A control piston tilts a pump's swashplate through this loose link, which is only ever pushed. All motion is in one plane.

- Both neighbours have ball sockets of 5 mm radius. At full stroke the piston's socket lies 33.7 mm behind and 19.2 mm above the plate's.
- The plate's socket is a half-sphere sunk in a flat face. The link leans between 21° and 48° from square to that face.
- The piston's socket lies at the bottom of a 17 mm bore, 28 mm deep, and the link leans up to 9.6° in it.
- Force: 9.6 kN at 250 bar.
- It lies in oil and is dropped in through the housing's 22 mm piston bore during assembly.
- Quantity: 2,000 a year.

The sockets fix the distance between ball centres at 38.8 mm, and the neck is what remains to be chosen. Two places limit it. With the link leaning 48°, the neck must not touch the flat face round the plate's socket. A neck of 6.65 mm leaves the ball 42° from the link's axis, so the two angles stay just under 90°. In the piston's bore the same neck passes the mouth with about 0.4 mm to spare.

It is strong enough: 9.6 kN on 34.7 mm² is 277 MPa, and so short a rod is far from buckling.

Both ends are alike, so it cannot be fitted the wrong way round. The balls are 0.05 mm under the sockets on diameter, with small flats at the tips. I turn it from 42CrMo4, then harden and grind it, since the balls rub under full load.

The part in FreeCAD (millimetres):

```python
"""Plunger."""

import math
import FreeCAD as App
import Part
from FreeCAD import Vector

PLUNGER_R = 5
PLUNGER_L = 38.8

ball = PLUNGER_R - 0.025
tip, z = -4.8, 3.7
neck = math.sqrt(ball * ball - z * z)

# latitudes of the flat tip and of the neck on the ball
tip_angle = math.degrees(math.asin(tip / ball))
neck_angle = math.degrees(math.asin(z / ball))

axis = Vector(0, 0, 1)
bottom = Part.makeSphere(ball, Vector(0, 0, 0), axis, tip_angle, neck_angle, 360)
top = Part.makeSphere(ball, Vector(0, 0, PLUNGER_L), axis, -neck_angle, -tip_angle, 360)
rod = Part.makeCylinder(neck, PLUNGER_L - 2 * z, Vector(0, 0, z), axis)

result = rod.multiFuse([bottom, top]).removeSplitter()
Part.show(result)
```
